A small right-angle gearbox drives one wheel of a robot car. Its output shaft and gear go in through an open bore, which this part closes while holding the outer bearing.

Datum: the housing's outer face, 65 x 64 mm.
- Housing bore 44 mm; four M4 threads on a 53 mm circle.
- Bearing 12 x 28 x 8 mm, sealed on both sides. Its inner side lies 6 mm inside the face. Behind its outer ring goes a shim, nominally 0.5 mm, which sets the gear mesh.
- The bearing is pressed onto the shaft with the cap in place, by a ram on its inner ring, about 17 mm outside.
- A 22 mm shaft joint starts 7 mm outside the face.
- Load on the bearing: about 550 N radially and 190 N outwards.
- Grease inside, dust outside. 400 a year.

The gear mesh depends on the bearing sitting true to the housing, so I turn the locating spigot and the bearing seat in one chucking. A spigot of 43.96 mm enters the 44 mm bore by 6 mm.

The seat is 8.5 mm deep: 8 for the bearing and 0.5 for the shim. It reaches past the housing's face into the flange, which is 5 mm thick. That leaves a 2.5 mm lip to take the 190 N thrust and 2 mm of air before the shaft joint.

The hole in the lip is 20 mm, wide enough for a ram on the inner ring. The sealed bearing closes it, so no separate shaft seal is needed. Four 4.5 mm holes lie in the 62 mm flange. I use 6061, anodised black, with the seat and spigot masked to keep their fits.

The model, in CadQuery:

```python
"""Bearing cap. z runs outwards along the shaft; the housing's outer face is at z = 69 (BOX_OUT)."""

import cadquery as cq

CLEAR = {2.5: 2.9, 3: 3.4, 4: 4.5, 5: 5.5, 6: 6.6}
SEAT_GRIP = 0.012
DRIVE_Y = 33
MITRE_BACK = 30
MESH_SHIM = 0.5
BOX_OUT = 69
BOX_BORE = 44
BOX_BEARING = (12, 28, 8)
CAP_D = 62
CAP_T = 5
CAP_BOLT_R = 26.5
ANVIL_WAY_D = 20  # through the lip, so that the ram bears on the inner ring; the sealed bearing closes the hole


def revolved(points):
    """A round piece from its half section, as (radius, z)."""
    return cq.Workplane("XZ").polyline(points).close().revolve(360, (0, 0, 0), (0, 1, 0))


BOX_SEAT = BOX_BEARING[1] - SEAT_GRIP
GEAR_BACK = DRIVE_Y + MITRE_BACK
CAP_SEAT, BOX_SPIGOT = GEAR_BACK + BOX_BEARING[2] + MESH_SHIM, BOX_BORE / 2 - 0.02
CAP_OUTLINE = [(BOX_BORE / 2 - 0.5, GEAR_BACK), (BOX_SPIGOT, GEAR_BACK + 0.5), (BOX_SPIGOT, BOX_OUT), (CAP_D / 2, BOX_OUT), (CAP_D / 2, BOX_OUT + CAP_T - 0.5), (CAP_D / 2 - 0.5, BOX_OUT + CAP_T)]
CAP_BORE = [(BOX_SEAT / 2 + 0.4, GEAR_BACK), (BOX_SEAT / 2, GEAR_BACK + 0.4), (BOX_SEAT / 2, CAP_SEAT), (ANVIL_WAY_D / 2, CAP_SEAT), (ANVIL_WAY_D / 2, BOX_OUT + CAP_T)]

result = (
    revolved(CAP_OUTLINE + CAP_BORE[::-1])
    .faces(">Z")
    .workplane(origin=(0, 0, 0))
    .polarArray(CAP_BOLT_R, 45, 360, 4)
    .hole(CLEAR[4])
)
```
